The right headlamp of a car-styled toy drone needs its clear window, 200,000 a year.

Datum: floor z 0, nose toward -y, right side -x. The opening in the 1 mm bonnet skin runs vertically and has its corners at (-14.3, -64.9), (-23, -61.9), (-25.7, -56), (-25.5, -45.9) and (-19.4, -53.8), with radii of 0.3, 2, 5, 0.5 and 5 mm. The outside must continue the bonnet's curved surface, whose data you will get with this note.

A 3 mm white LED, 5.15 mm long, stands below with its foot at (-20.1, -53.8, 42.9). It points 40° above level, forward and 20° outward, and must not touch the lens. A child's finger may press on the window from outside; it must not fall out or in.

Light has to pass and a finger may push, so I choose clear polycarbonate, moulded, for its toughness.

The upper part fills the opening with 0.08 mm of gap all round and ends flush with the bonnet. Below the skin the outline grows by 0.6 mm into a flange. That flange carries the cement and stops the lens from coming out upward. It starts 1.04 mm under the outer surface, which leaves 0.04 mm for the cement under the 1 mm skin.

The whole lens is 2.05 mm thick, and its underside follows the bonnet's curve too. At that thickness the LED's dome would all but touch it, so I cut a pocket 3.5 mm wide along the lamp's own axis, with 0.25 mm ahead of the dome and at its sides. The pocket is open below, where the lamp enters.

The model, in FreeCAD:

```python
"""Headlamp lens right."""

import math
import FreeCAD as App
import Part
from FreeCAD import Vector

TOUCH = 0.02  # at a stop or in a cemented seat
SKIN = 1
BONNET_X = (0, 7, 13, 17, 21, 25, 28, 32)
BONNET = [  # y, and the height of bonnet, wings and haunches at each BONNET_X
    (-74, 41.8, 41.6, 41.6, 42.2, 42.2, 41.2, 39.6, 36),
    (-70, 43.9, 43.6, 43.4, 44.2, 44.4, 43.4, 41.8, 38),
    (-63, 45.8, 45.6, 45.2, 46.4, 47.0, 46.2, 44.5, 40.4),
    (-55, 47.6, 47.4, 47.2, 48.4, 49.4, 48.7, 46.4, 41.6),
    (-47, 49.4, 49.2, 48.6, 49.4, 51.0, 50.5, 47.8, 42.2),
    (-39, 50.2, 50.0, 49.3, 49.8, 51.4, 50.9, 48.2, 42.6),
    (-31, 50.0, 49.8, 49.0, 49.0, 50.4, 49.7, 47.2, 42.0),
    (-23, 49.0, 48.8, 48.0, 47.4, 47.8, 46.2, 43.8, 39),
    (-14, 47.5, 47.3, 46.4, 45.4, 43.8, 41.2, 38.5, 34),
    (0, 46.0, 45.8, 44.9, 43.2, 40.4, 37, 34, 30),
    (18, 44.5, 44.4, 43.8, 41.6, 38.2, 34.5, 31.5, 27.5),
    (35, 43.0, 42.9, 42.4, 39.4, 35.8, 32.5, 29.5, 25.5),
    (43, 40.0, 39.9, 39.5, 37.6, 34.8, 31.5, 28.5, 24.5),
    (51, 36.4, 36.3, 36.1, 35.4, 33.5, 30.5, 27.5, 23.5),
]
LAMP = [(14.3, -64.9, 0.3), (23, -61.9, 2), (25.7, -56, 5), (25.5, -45.9, 0.5), (19.4, -53.8, 5)]
LENS_FLANGE, LENS_T = 0.6, 1.05
LAMP_AT, LAMP_YAW, LAMP_PITCH = (20.1, -53.8, 42.9), 20, 40  # each lamp aims up through its lens, which bends the beam ahead
LAMP_D = 3
LAMP_L = 5.15
LAMP_GAP = 0.25


def outline(corners):
    """A closed wire through corners (x, y, radius)."""
    spots = [Vector(x, y, 0) for x, y, radius in corners]
    ends, edges = [], []
    for k, (x, y, radius) in enumerate(corners):
        at = spots[k]
        back = (spots[k - 1] - at).normalize()
        on = (spots[(k + 1) % len(spots)] - at).normalize()
        half = math.acos(max(-1, min(1, back.dot(on)))) / 2
        reach = radius / math.tan(half)
        middle = at + (back + on).normalize() * (radius / math.sin(half) - radius)
        ends.append((at + back * reach, middle, at + on * reach))
    for k, (start, middle, end) in enumerate(ends):
        if (start - ends[k - 1][2]).Length > 1e-6:
            edges.append(Part.LineSegment(ends[k - 1][2], start).toShape())
        edges.append(Part.Arc(start, middle, end).toShape())
    return Part.Wire(edges)


def prism(corners, z0, z1, inset):
    """An outline, moved in by inset, drawn from z0 to z1."""
    face = Part.Face(outline(corners)).makeOffset2D(-inset, 2)
    return face.translated(Vector(0, 0, z0)).extrude(Vector(0, 0, z1 - z0))


def between(rows, at):
    """The row at a place between the given ones, on curves that pass through them and never overshoot."""
    k = max(0, min(sum(r[0] <= at for r in rows) - 1, len(rows) - 2))
    rate = lambda i: [(b - a) / (rows[i + 1][0] - rows[i][0]) for a, b in zip(rows[i], rows[i + 1])]
    slope = lambda i: [2 * p * q / (p + q) if p * q > 0 else 0 for p, q in zip(rate(max(i - 1, 0)), rate(min(i, len(rows) - 2)))]
    h = rows[k + 1][0] - rows[k][0]
    t = (at - rows[k][0]) / h
    return [at, *((1 + 2 * t) * (1 - t) ** 2 * a + t * (1 - t) ** 2 * h * p + t * t * (3 - 2 * t) * b + t * t * (t - 1) * h * q
                  for a, b, p, q in list(zip(rows[k], rows[k + 1], slope(k), slope(k + 1)))[1:])]


def steps(first, last, count):
    return [first + (last - first) * k / (count - 1) for k in range(count)]


def panel(depth=0):
    """All that lies under the bonnet's skin, or under a face depth below it."""
    floor = 15

    def height(x, y):
        r = between(BONNET, y)
        return between([(-BONNET_X[1], r[2]), *zip(BONNET_X, r[1:])], abs(x))[1]

    slant = lambda x, y: math.hypot(1, (height(x + 1, y) - height(x - 1, y)) / 2, (height(x, y + 1) - height(x, y - 1)) / 2)
    sunk = lambda x, y: height(x, y) - depth * slant(x, y)
    wires = []
    for y in steps(BONNET[0][0], BONNET[-1][0], 27):
        top = [Vector(x, y, sunk(x, y)) for x in steps(-BONNET_X[-1], BONNET_X[-1], 23)]
        below = [top[-1], Vector(top[-1].x, y, floor), Vector(top[0].x, y, floor), top[0]]
        curve = Part.BSplineCurve()
        curve.interpolate(Points=top, Parameters=[float(k) for k in range(len(top))])
        wires.append(Part.Wire([curve.toShape(),
                                *(Part.LineSegment(a, b).toShape() for a, b in zip(below, below[1:]))]))
    return Part.makeLoft(wires, True, False, False, 8)


def lamp_notch():
    """The room of the lamp's dome under its lens."""
    half = LAMP_D / 2 + LAMP_GAP
    notch = Part.makeBox(2 * half, 3 * half - LAMP_GAP, LAMP_L + LAMP_GAP, Vector(-half, -2 * half, 0))
    turn = App.Rotation(Vector(0, 0, 1), LAMP_YAW) * App.Rotation(Vector(1, 0, 0), 90 - LAMP_PITCH)
    return notch.transformed(App.Placement(Vector(*LAMP_AT), turn).toMatrix())


flange = prism(LAMP, 40, 55, -LENS_FLANGE).common(panel(SKIN + 2 * TOUCH))
lens = prism(LAMP, 40, 55, 0.08).common(panel())
lens = lens.fuse(flange).removeSplitter()
lens = lens.cut(panel(SKIN + LENS_T))
lens = lens.cut(lamp_notch())

result = lens.mirror(Vector(0, 0, 0), Vector(1, 0, 0))
Part.show(result)
```
